This plate carries the outer end of a driven wheel, its motor and an idler gear. For a new tread it must slide off sideways with all of them.

Datum: the wheel axis at the plate's inner face, 2 mm from the tread; x along the robot.

- Wheel bearing: 42 mm outside, 12 wide.
- Idler pin: 10 mm, at x = 43.
- Motor on the inner side at x = 79: 40 mm pilot, four M5 on a 52 mm circle.
- Carrier plate above, its underside 33 mm over the axis: M6 screws at x = −42, 42 and 107. Two 6 mm dowels project 6 mm down at x = 54 and 96, 8 mm out from the datum face.
- Gear cover outside: M4 at x = −33 and 107.

At peak torque the bearing takes up to 2.4 kN upward, the pin 2.0 kN. The floor is 45 mm below the axis; another motor ends at x = −51. Wet floors. 800 a year.

The gears run well only if the three axes keep their spacing. So bearing, pin and motor seats all open from the inner face and are cut in one milling set-up, in 6061 aluminium.

The plate is 16 mm thick. That gives the bearing a 12 mm seat with a 4 mm shoulder behind it, and the idler pin a long grip. It runs from x = −49, just short of the other motor, to 114, and stays 16 mm off the floor. The wheel's load presses its top edge against the carrier, so the three M6 screws mainly clamp.

Round dowel holes would trap the plate. Instead, two slots in the top edge, 7 mm deep, are open toward the wheel and end in a half round centred at mid-thickness. The plate slides in until the dowels meet their ends, which sets it again without measuring.

The motor screws are countersunk from outside, clear of the gears.

The part in CadQuery (millimetres):

```python
"""Side plate."""

import cadquery as cq

LEAD_IN = 0.5
DOWEL_PLAY = 0.05
SLIP = 0.02  # the play of a ring or gear that is pushed on by hand
WHEEL_D = 90
AXLE_Z = WHEEL_D / 2
WHEEL_BEARING = (20, 42, 12)
WHEEL_SEAT = WHEEL_BEARING[1] + SLIP
PLATE_Z = 78
SIDE_T = 16
SIDE_FROM = -49
SIDE_TO = 114
SIDE_BOTTOM = 16
SIDE_SCREWS = (-42, 42, 107)
SIDE_DOWELS = (54, 96)
UNIT_DOWEL = 6
DOWEL_SLOT = 7
GEAR_MODULE = 2
WHEEL_GEAR = 24
IDLER = 19
PINION = 17
IDLER_Y = GEAR_MODULE * (WHEEL_GEAR + IDLER) / 2
MOTOR_Y = IDLER_Y + GEAR_MODULE * (IDLER + PINION) / 2
IDLER_PIN = 10
COVER_SCREWS = (-33, 107)
MOTOR_PILOT = 40
MOTOR_CIRCLE = 52
CLEARANCE = {3: 3.4, 4: 4.5, 5: 5.5, 6: 6.6, 8: 9, 10: 11}
PITCH = {3: 0.5, 4: 0.7, 5: 0.8, 6: 1, 8: 1.25, 10: 1.5, 12: 1.75, 16: 2}


def tapped(places, d, depth):
    """A blind thread, drilled three pitches deeper."""
    core = round(d - PITCH[d] + 0.01, 1)
    return places.cboreHole(core, d, depth, depth + 3 * PITCH[d])


def make_side_plate():
    """Its z is the wheel's axis, pointing out toward the gears."""
    top = PLATE_Z - AXLE_Z
    plate = (
        cq.Workplane("XY", origin=(SIDE_FROM, SIDE_BOTTOM - AXLE_Z, 0))
        .box(SIDE_TO - SIDE_FROM, PLATE_Z - SIDE_BOTTOM, SIDE_T, centered=False)
    )

    # bearing, motor and idler seats, with their lead-ins
    plate = (
        plate.faces("<Z").workplane(origin=(0, 0, 0))
        .cboreHole(WHEEL_BEARING[1] - 6, WHEEL_SEAT, WHEEL_BEARING[2])
        .faces("<Z").workplane(origin=(MOTOR_Y, 0, 0))
        .hole(MOTOR_PILOT)
        .faces("<Z").workplane(origin=(IDLER_Y, 0, 0))
        .hole(IDLER_PIN)
        .faces("<Z").edges("%CIRCLE").chamfer(LEAD_IN)
    )
    plate = plate.edges("|Z and <Y").fillet(10)

    plate = (
        plate.faces(">Z").workplane(origin=(MOTOR_Y, 0, SIDE_T))
        .polarArray(MOTOR_CIRCLE / 2, 45, 360, 4)
        .cskHole(CLEARANCE[5], 2.24 * 5, 90)
    )
    cover_face = plate.faces(">Z").workplane(origin=(0, 0, SIDE_T))
    plate = tapped(cover_face.pushPoints([(x, 0) for x in COVER_SCREWS]), 4, 10)
    top_face = plate.faces(">Y").workplane(origin=(0, top, SIDE_T / 2))
    # the local x of this face runs against the plate's x
    plate = tapped(top_face.pushPoints([(-x, 0) for x in SIDE_SCREWS]), 6, 14)

    # it slides in until the top plate's dowels meet the ends of these slots
    width = UNIT_DOWEL + DOWEL_PLAY
    slots = (
        cq.Workplane("XZ", origin=(0, top, 0))
        .pushPoints([(x, 0) for x in SIDE_DOWELS])
        .slot2D(SIDE_T + width, width, 90)
        .extrude(DOWEL_SLOT)
    )
    return plate.cut(slots)


result = make_side_plate()
```
